This upper deck of a 15 kg outdoor hexacopter's hub ties six arms together and carries boards below and two strapped batteries above; 150 a year. From its centre (x left, y aft), arm clamps lie every 60° from x at 92.5 mm, each with four M3 screws, 24 mm apart along the arm and 28 mm across, and lugs fitting a triangle with corners 7 mm from its middle, one outboard; each clamp loads the deck with 365 N in its plane. M3 boards sit on a 30.5 mm square at 0, 0 and a 20 mm square at 0, 51; battery plugs, 23 x 12 mm with M2 screws 28 mm apart, at ±23.5, 91.9, along the rear arms; camera cheek tabs, 2 x 10.5 mm, at ±10.5, -98.2; an antenna bracket's M3 screws at ±14.8, 108, with a tongue between them that widens from 14.4 mm at y 103.3 to 20.8 mm at y 111.5. The batteries, 50 mm wide, centre on x ±47.5, with 20 mm straps.

The arms load this deck in its own plane, so a flat sheet is enough: 2 mm carbon-fibre laminate, routed and drilled. Beside a clamp's triangular window at least 24 mm of width remains, and 365 N / (24 x 2) mm2 is under 8 MPa.

The outline is 216 mm over the arm flats and turns in between the clamps. M3 screws get 3.2 mm holes and M2 screws 2.2 mm. The triangular windows locate the clamps by their lugs before any screw goes in.

Each battery plug has a 23.8 x 12.4 mm window, which leaves 0.2 to 0.4 mm round its shell. The cheek slots are 2.25 x 10.75 mm, with 1 mm relief holes in their corners, because a router leaves round corners that would stop a square tab. A second pair at x ±14.5 takes a wider camera. Strap slots are trapezoids, with the long side wide enough for 20 mm webbing. A notch in the tail takes the antenna bracket.

The model, in CadQuery:

```python
"""Top plate."""

import math
import cadquery as cq

ARMS = 6
ARM_STEP = 360 / ARMS
PLATE = 2
M3_CLEAR, M2_CLEAR = 3.2, 2.2
HUB_R, HUB_END = 108, 111.5  # to the face of a clamp; to nose and tail
WAIST = (93.5, 27.5)  # where the edge turns in beside a clamp: along the arm, across it
EDGE_R, WINDOW_R = 1.6, 1.2
NOSE_NOTCH = (4.5, 8, 104)  # half width at the root and at the mouth, root from the centre
TAIL_NOTCH_TOP = (7.5, 11, 103)
PIN_R, PIN_WINDOW = 92.5, 7  # the screw that pins a tube, and its three-cornered window
TIE_HOLES = (61, 5.5)
PAD_X = 47.5
PAD_SLOT = (27.5, 3.5)
OUTER_STRAP = (70.5, 77, 25.5, 14.7, 6.5)
TOP_SLOTS = [OUTER_STRAP, (24.3, 18, 25.5, 14.7, 6.5), (2.7, 8.9, 0, 19.5, 11.5)]
SPARE_Y = -64.5  # free place for a satellite receiver
SPARE_WINDOW = (2.5, 12.3, 11.5)
SPARE_HOLES = [(9.2, 2), (11.7, 2), (14.5, 2.6)]  # half square, diameter
SPARE_TIES = (6.7, -39.5)
BRACKET_SCREW = (14.8, 108)
TAIL_HOLE = (9.8, 98.5)
TAB_Y, TAB_L, TAB_PLAY, TAB_RELIEF = -98.2, 10.5, 0.25, 1
TAB_WIDE_X = 14.5  # second pair of slots, for a wider camera
STACK, VTX_SQUARE, VTX_Y = 30.5, 20, 51  # M3 on the standard 30.5 and 20 mm board squares
INLET_AT = (91.3, 25.6)  # a battery socket, beside a rear clamp: along the arm, across it
INLET_CUT, INLET_SCREWS = (23.8, 12.4), 28
CLAMP_W = 36
CLAMP_SCREWS = (24, 28)
CAMERA_W = 19
CHEEK_X = (CAMERA_W + PLATE) / 2


def turned(x, y, degrees):
    a = math.radians(degrees)
    return x * math.cos(a) - y * math.sin(a), x * math.sin(a) + y * math.cos(a)


def both_sides(x, y):
    return [(x, y), (-x, y)]


def square(side, y=0):
    return [(sx * side / 2, y + sy * side / 2) for sx in (1, -1) for sy in (1, -1)]


def round_arms(along, across):
    """A pair of places on each arm, one to either side of it."""
    return [turned(along, s * across, k * ARM_STEP) for k in range(ARMS) for s in (1, -1)]


def rounded(corners, radius):
    """A polygon with round corners, as thick as the plate."""
    return cq.Workplane("XY").polyline(corners).close().extrude(PLATE).edges("|Z").fillet(radius)


def strap_slots(long_x, short_x, y, long_half, short_half):
    """A trapezoid slot and its mirror images."""
    return [
        rounded([(s * long_x, at - long_half), (s * short_x, at - short_half), (s * short_x, at + short_half), (s * long_x, at + long_half)], WINDOW_R)
        for s in (1, -1) for at in sorted({y, -y})
    ]


def plate_outline(tail_notch):
    shoulder = (HUB_R - HUB_END * math.sin(math.radians(ARM_STEP))) / math.cos(math.radians(ARM_STEP))
    rear = [(HUB_R, CLAMP_W / 2), WAIST, turned(WAIST[0], -WAIST[1], ARM_STEP), turned(HUB_R, -CLAMP_W / 2, ARM_STEP), (shoulder, HUB_END)]
    notch = lambda root, mouth, deep: [(mouth, HUB_END), (root, deep)]
    side = [(x, -y) for x, y in (rear + notch(*NOSE_NOTCH))[::-1]] + rear + notch(*tail_notch)
    return rounded(side + [(-x, y) for x, y in side[::-1]], EDGE_R)


def pin_windows():
    return [
        rounded([turned(PIN_R + turned(PIN_WINDOW, 0, a)[0], turned(PIN_WINDOW, 0, a)[1], k * ARM_STEP) for a in (0, 120, 240)], WINDOW_R)
        for k in range(ARMS)
    ]


def tab_slots():
    return [(s * x, TAB_Y) for x in (CHEEK_X, TAB_WIDE_X) for s in (1, -1)]


def shared_holes():
    """(diameter, places) of the holes that the hub's lower deck has too."""
    clamp = [p for s in (1, -1) for p in round_arms(PIN_R + s * CLAMP_SCREWS[0] / 2, CLAMP_SCREWS[1] / 2)]
    relief = [(x + sx * (PLATE + TAB_PLAY) / 2, y + sy * (TAB_L + TAB_PLAY) / 2) for x, y in tab_slots() for sx in (1, -1) for sy in (1, -1)]
    return [(M3_CLEAR, clamp + both_sides(*BRACKET_SCREW)), (M2_CLEAR, round_arms(*TIE_HOLES) + both_sides(*TAIL_HOLE)), (TAB_RELIEF, relief)]


def socket_places():
    x, y = turned(*INLET_AT, ARM_STEP)
    return [cq.Location((x, y, 0), (0, 0, 1), ARM_STEP), cq.Location((-x, y, 0), (0, 0, 1), 180 - ARM_STEP)]


def top_windows():
    inner, apex, half = SPARE_WINDOW
    spare = [rounded([(s * inner, SPARE_Y - half), (s * apex, SPARE_Y), (s * inner, SPARE_Y + half)], WINDOW_R) for s in (1, -1)]
    socket = cq.Workplane("XY").rect(*INLET_CUT).extrude(PLATE).edges("|Z").fillet(WINDOW_R)
    sockets = [cq.Workplane(obj=socket.val().moved(place)) for place in socket_places()]
    return pin_windows() + [w for row in TOP_SLOTS for w in strap_slots(*row)] + spare + sockets


def top_holes():
    sockets = [(place * cq.Location((s * INLET_SCREWS / 2, 0, 0))).toTuple()[0][:2] for place in socket_places() for s in (1, -1)]
    spare = [(d, square(2 * half, SPARE_Y)) for half, d in SPARE_HOLES]
    return shared_holes() + [(M3_CLEAR, square(STACK) + square(VTX_SQUARE, VTX_Y)), (M2_CLEAR, sockets + both_sides(*SPARE_TIES))] + spare


plate = plate_outline(TAIL_NOTCH_TOP)
for window in top_windows():
    plate = plate.cut(window)

plate = (
    plate
    .pushPoints(both_sides(PAD_X, 0)).slot2D(*PAD_SLOT, 90).cutBlind(PLATE)
    .pushPoints(tab_slots()).rect(PLATE + TAB_PLAY, TAB_L + TAB_PLAY).cutBlind(PLATE)
)
for d, places in top_holes():
    plate = plate.pushPoints(places).circle(d / 2).cutBlind(PLATE)

result = plate
```
